We need the ring that closes a camera housing and holds its clear dome, for a robot in a misted greenhouse. Heights count from the housing's rim.

The housing is a plastic cup, 173 mm outside and 167 inside, with a small chamfer at the rim. Three 3.4 mm holes for 2.9 mm tapping screws lie 11 mm below the rim, at 30, 110 and 190 degrees.

The dome has a neck of 130 mm and a foot flange of 142 × 2 mm. The flange's upper face must sit at +14. The dome is put in from below and glued.

Inside, a camera turns within a sphere of 116 mm, centred at +34. The whole head leans 15 degrees forward. The dome weighs 75 g, so knocks and water matter more than load. Make it for 60 heads a year.

The ring has to centre in the cup, seal there, and trap the dome's flange. It is printed in PA12 powder and painted. At 60 a year a mould wouldn't pay, and the seal's groove is an undercut that powder printing makes without supports.

A 166.4 mm spigot goes 17 mm into the cup, with 0.3 mm of room all round. Its groove has a floor of 164 mm and takes an O-ring of 2 mm cord. The gap there is (167 - 164)/2 = 1.5 mm, so the cord is squeezed by a quarter.

The three screws bite into 2.3 mm holes in the spigot's 6 mm wall. They lie below the O-ring, so their heads need sealant. All three lie within 160 degrees, so on a plain spigot they would pull the ring up to 0.3 mm off centre, towards the one at 110 degrees. The gap opposite would grow to 1.8 mm, and the cord there would be squeezed by only a tenth. So the spigot has a pad round each screw hole, 8 mm across and 0.3 mm high. The pads fill the room there, so the screws neither shift the ring nor bend the cup's wall, and the gap at the cord stays 1.5 mm. If a ring comes out of the printer too large for its cup, its pads are filed until it slides in.

Above the rim the outside narrows from 173 to 140 mm over 20 mm, which sheds water. An 8 mm deep lip of 130.4 mm bore surrounds the dome's neck. Its underside, at +14, gives the flange a flat ring to be glued to. The bore below is 144 mm and wider, clear of the camera.

The part in CadQuery (millimetres):

```python
"""Collar. z = 0 is the underside of the cup, whose rim is at z = 68."""

import cadquery as cq

PEDESTAL_D = 173
PEDESTAL_H = 68
COLLAR_H = 22
DOME_D = 130


def ring(outer, inner, z0, z1):
    return cq.Workplane("XY", origin=(0, 0, z0)).circle(outer / 2).circle(inner / 2).extrude(z1 - z0)


PEDESTAL_WALL = 3
COLLAR_SPIGOT = 17
HEAD_SEAL_BORE = 164
HEAD_SEAL_GROOVE = 2.7
HEAD_SEAL_Z = PEDESTAL_H - 4.5
COLLAR_SCREWS = (30, 110, 190)
COLLAR_SCREW_Z = PEDESTAL_H - COLLAR_SPIGOT + 6
COLLAR_PAD = 8  # across; a pad round each screw hole fills the room in the cup, so that the screws don't pull the ring off centre

z, top, spigot, lip = PEDESTAL_H, PEDESTAL_H + COLLAR_H, PEDESTAL_D - 2 * PEDESTAL_WALL - 0.6, DOME_D + 0.4
outside = [(spigot - 1.5, z - COLLAR_SPIGOT), (spigot, z - COLLAR_SPIGOT + 1), (spigot, z), (PEDESTAL_D, z), (PEDESTAL_D, z + 2), (DOME_D + 10, top)]
inside = [(lip, top), (lip, top - 8), (DOME_D + 14, top - 8), (spigot - 12, z + 2), (spigot - 12, z - COLLAR_SPIGOT)]

collar = (
    cq.Workplane("XZ")
    .polyline([(d / 2, h) for d, h in outside + inside])
    .close()
    .revolve(360, (0, 0, 0), (0, 1, 0))
    .faces(">Z")
    .edges(cq.selectors.RadiusNthSelector(-1))
    .fillet(2)
)

screw_plane = cq.Workplane("YZ", origin=(PEDESTAL_D / 2, 0, COLLAR_SCREW_Z))
pad = screw_plane.circle(COLLAR_PAD / 2).extrude(-6)
hole = screw_plane.circle(2.3 / 2).extrude(-12)

for angle in COLLAR_SCREWS:
    collar = collar.union(pad.rotate((0, 0, 0), (0, 0, 1), angle))
collar = collar.cut(ring(PEDESTAL_D + 2, PEDESTAL_D - 2 * PEDESTAL_WALL, z - COLLAR_SPIGOT, HEAD_SEAL_Z))  # trims the pads to the cup's bore
for angle in COLLAR_SCREWS:
    collar = collar.cut(hole.rotate((0, 0, 0), (0, 0, 1), angle))
collar = collar.cut(ring(PEDESTAL_D, HEAD_SEAL_BORE, HEAD_SEAL_Z - HEAD_SEAL_GROOVE / 2, HEAD_SEAL_Z + HEAD_SEAL_GROOVE / 2))

result = collar
```
